- A free-running rear wheel for a small floor toy.
- Datum: the wheel's axis, 7 mm above the floor.
- It turns on a fixed 2 mm steel pin between two cheeks, 4.6 mm apart.
- The toy's underside is 8 mm above the axis.
- Load: normally a share of 250 g, at worst all of it (2.5 N) on one wheel. Speed up to 0.46 m/s.
- No lubrication after assembly; dust and hair on the floor.
- It must follow when the toy swings round, so it should slide sideways easily.
- Two per toy, 120,000 a year.

With the axis 7 mm up, the wheel is 14 mm across, and its top clears the underside by 1 mm. It needs no grip, so it has no tyre. Bare acetal slides sideways when the toy turns, and runs dry on steel.

The bearing load is small: 2.5 N over a 2 × 4 mm bore is 0.3 MPa. At 0.46 m/s the wheel makes about 10 turns a second, so the pin sees only 0.07 m/s. A plain 2.12 mm bore is enough.

The width is 4 mm, which leaves 0.3 mm to each cheek. Hub and rim keep that full width, while a ring 1.2 mm deep is sunk into both sides. That leaves a 1.6 mm web and avoids a thick section that would sink as it cools. The tread's edges are chamfered by 0.6 mm.

The model, in CadQuery:

```python
"""Idler."""

import math
import cadquery as cq

PIN_FREE = 2.12
IDLER_D = 14
IDLER_W = 4


def tan(angle):
    return math.tan(math.radians(angle))


def bore(body, z0, d, lead=0.3):
    """A plain through hole from its mouth at z0, with a lead-in."""
    cone = cq.Solid.makeCone(
        d / 2 + lead * tan(40), d / 2, lead, cq.Vector(0, 0, z0), cq.Vector(0, 0, -1)
    )
    return body.faces(">Z").workplane().hole(d).cut(cq.Workplane(obj=cone))


idler = (
    cq.Workplane("XY")
    .circle(IDLER_D / 2)
    .extrude(IDLER_W / 2, both=True)
    .edges("%CIRCLE")
    .chamfer(0.6)
)
for side in (">Z", "<Z"):
    idler = (
        idler.faces(side)
        .workplane()
        .circle(IDLER_D / 2 - 1.8)
        .circle(2.4)
        .cutBlind(-1.2)
    )
idler = bore(idler, IDLER_W / 2, PIN_FREE)

result = idler
```
